- Carries the rolling hand of a rover's arm in two bearings, so that the servo behind it only turns the hand and bears no load.
- Datum: servo axis z, z = 0 at the underside of the servo's ears, x along the servo away from its long end.
- Servo nose: 40.4 x 20, from x = -30.3 to 10.1, up to z = 10; ears 2.5 thick and 20 wide. The short-end ear reaches to x = 17.15, has no screws and must be held down.
- Wrist below: flat at z = 0, four 2.9 mm screws from behind at x = ±11, y = ±18.5.
- Bearings 25 x 32 x 4 with a 34 x 1 flange. One flange lies against a face at z = 15, from below; the other on z = 26, from above. The hub's 27 mm collar starts at z = 12.5.
- Load: 15 N sideways at the scoop's tip, z = 168.
- One a year.

The push of 15 N acts 143 mm beyond the outer bearing, which makes 2.1 N m. The bearings' middles are 9 mm apart, so the inner one takes about 240 N and the outer one 255 N. The bore's lead-in and the ring's corner take 0.3 mm each off a seat 3 mm long. On the 32 x 2.4 mm that are left, the outer bearing's mean pressure is 3.3 MPa, and nylon is enough.

PA12 is sintered to shape, then both seats are bored in one pass to 31.96 mm. That keeps them in line and leaves a light press. The flanges face outward on the two ends of this bore, so neither bearing can slide in.

Below z = 15 the bore opens to 34.6 mm, for the first bearing's flange and the hub's collar. A pocket there clears the servo's nose. A slot 2.5 mm high takes the ear, and the rim above it holds down the ear's corners.

The body is a 40 mm cylinder on a foot 10 mm high, with pilot holes 8 mm deep for the four screws.

The part in CadQuery (millimetres):

```python
"""Roll housing."""

import cadquery as cq

PILOT = 2.3
RAW_PLAY = 0.4
ROLL_BEARING = (25, 32, 4, 34, 1)
PRESS = 0.04
ROLL_BORE = ROLL_BEARING[1] - PRESS
SERVO_L = 40.4
SERVO_W = 20
SERVO_NOSE = 10.1
SERVO_UP = 10
EAR_T = 2.5
SERVO_ROOM = ((SERVO_NOSE - SERVO_L - 0.3, SERVO_NOSE + 0.3), (-SERVO_W / 2 - 0.3, SERVO_W / 2 + 0.3))
ROLL_D = 40
ROLL_SHOULDERS = (15, 26)
ROLL_SCREWS = [(y, z) for y in (-18.5, 18.5) for z in (-11, 11)]


def block(x, y, z):
    """A box between limits."""
    return (
        cq.Workplane("XY", origin=(0, 0, z[0]))
        .moveTo(sum(x) / 2, sum(y) / 2)
        .rect(x[1] - x[0], y[1] - y[0])
        .extrude(z[1] - z[0])
    )


def roll_foot():
    """Where the wrist housing and the roll housing meet."""
    y, z = ROLL_SCREWS[-1]
    return (
        cq.Workplane("XY")
        .rect(2 * (z + 3.5), 2 * (y + 3.5))
        .extrude(SERVO_UP)
        .edges("|Z")
        .fillet(3.5)
    )


low, top = ROLL_SHOULDERS
screws = [(z, y) for y, z in ROLL_SCREWS]

housing = cq.Workplane("XY").circle(ROLL_D / 2).extrude(top).union(roll_foot())

# Bearing bore, with a lead-in at both mouths
housing = (
    housing
    .cut(cq.Workplane("XY").circle(ROLL_BORE / 2).extrude(top))
    .cut(cq.Workplane("XY").circle((ROLL_BEARING[3] + 0.6) / 2).extrude(low))
    .edges("%CIRCLE")
    .filter(lambda e: abs(e.radius() - ROLL_BORE / 2) < 1e-3)
    .chamfer(0.3)
)

# Room for the servo and its ears
housing = (
    housing
    .cut(block(*SERVO_ROOM, (0, SERVO_UP + RAW_PLAY)))
    .cut(block((-ROLL_D, ROLL_D), SERVO_ROOM[1], (0, EAR_T)))
)

# Screw pilots
housing = housing.cut(cq.Workplane("XY").pushPoints(screws).circle(PILOT / 2).extrude(8))

result = housing
```
